A small camera looks out of a tilting head made of two halves; this is the rear one. The tilt axis is x, the camera looks along +z, and the halves meet at z 0.

The front half is 23.2 × 17 mm there, with 4 mm corners, and has 1.6 mm holes at (7.5, ±4.6). The camera module, 8 mm square, is centred at x −5.3, and its back is at z 3.6. Nothing else holds it from behind. Its 1 mm cable leaves along the tilt axis.

The head turns 90 degrees between cheeks 24 mm apart, in journals of 5.2 mm that reach x ±15.5. At x ±13.7 a groove in each journal squeezes a rubber ring, of 5 mm bore and 1 mm cord, onto the head's trunnion, and its friction holds the head where it is set. The housing behind it starts 11.2 mm from the axis. Two fixed stops, one for each end of travel, begin 9.2 to 9.4 mm from the axis, and their faces lie 0.6 mm off the plane that the head's middle should take. A finger can press 5 N on them. 200,000 a year, dry use.

The half has to turn in a tight housing, so its back is rounded about the tilt axis to a radius of 8.5 mm. It then needs no more room tilted than level. It is moulded in ABS, with 1.2 mm walls.

Each side carries half of a 5 mm trunnion out to x 15.2. The 2.6 mm bore takes the cable along the axis, where tilting only twists it.

A tab 8 mm wide and 1.2 mm thick reaches 10.6 mm from the axis and meets both stops. With 5 N about 1.5 mm outside its root, the bending stress is 7.5 / 1.92 = 4 MPa, which ABS takes easily.

Two 1.55 mm pegs place the half in the front one's holes, and adhesive joins them. Two more posts end 0.05 mm behind the camera module and keep it in its seat, so it needs no screw.

CAD program (CadQuery, mm):

```python
"""Camera head back."""

import cadquery as cq

DRAFT = 0.75
BOSS_D = 3.0
PEG_D = 1.6
HEAD_SIZE = (23.2, 17, 4)
FACE_OUT = 10
LENS_X = -5.3
HEAD_WALL = 1.2
MODULE_SEAT = FACE_OUT - 2 * HEAD_WALL
TRUNNION_D, TRUNNION_BORE, TRUNNION_END = 5, 2.6, 15.2
HEAD_PEGS = [(7.5, 4.6), (7.5, -4.6)]
TAB_R, TAB_T, TAB_W = 10.6, 1.2, 8  # stop tab


def posts(points, d, tip, root):
    """Round bosses of diameter d at their tip, growing toward their root."""
    return cq.Workplane("XY", origin=(0, 0, tip)).pushPoints(points).circle(d / 2).extrude(root - tip, taper=-DRAFT)


def about_x(d, x):
    return cq.Workplane("YZ").circle(d / 2).extrude(x, both=True)


def head_back_body(wall=0.0):
    width, height, r = HEAD_SIZE
    outline = cq.Sketch().rect(width - 2 * wall, height - 2 * wall).vertices().fillet(r - wall)
    return (
        cq.Workplane("XY")
        .placeSketch(outline)
        .extrude(-12, taper=1)
        .intersect(about_x(height - 2 * wall - 0.02, 20))
    )


def half_trunnions():
    """Each half of the head has half of both hollow trunnions."""
    r = TRUNNION_D / 2
    return (
        cq.Workplane("YZ")
        .moveTo(-r, 0)
        .threePointArc((0, -r), (r, 0))
        .close()
        .extrude(TRUNNION_END, both=True)
    )


room = head_back_body(HEAD_WALL).cut(posts(HEAD_PEGS, BOSS_D, 0, -9))

tab = (
    cq.Workplane("XY", origin=(0, 0, -TAB_R))
    .rect(TAB_W, TAB_T)
    .extrude(TAB_R - HEAD_SIZE[1] / 2 + 0.5)
)
pegs = cq.Workplane("XY", origin=(0, 0, -0.5)).pushPoints(HEAD_PEGS).circle((PEG_D - 0.05) / 2).extrude(3)

head = (
    head_back_body()
    .union(half_trunnions())
    .union(tab)
    .cut(room)
    .cut(about_x(TRUNNION_BORE, 20))
    .union(pegs)
    .faces(">Z")
    .edges()
    .chamfer(0.3)
    .union(posts([(LENS_X, 2.6), (LENS_X, -2.6)], 1.6, MODULE_SEAT - 4.05, -7.6))  # these hold the module in
)

result = head
```
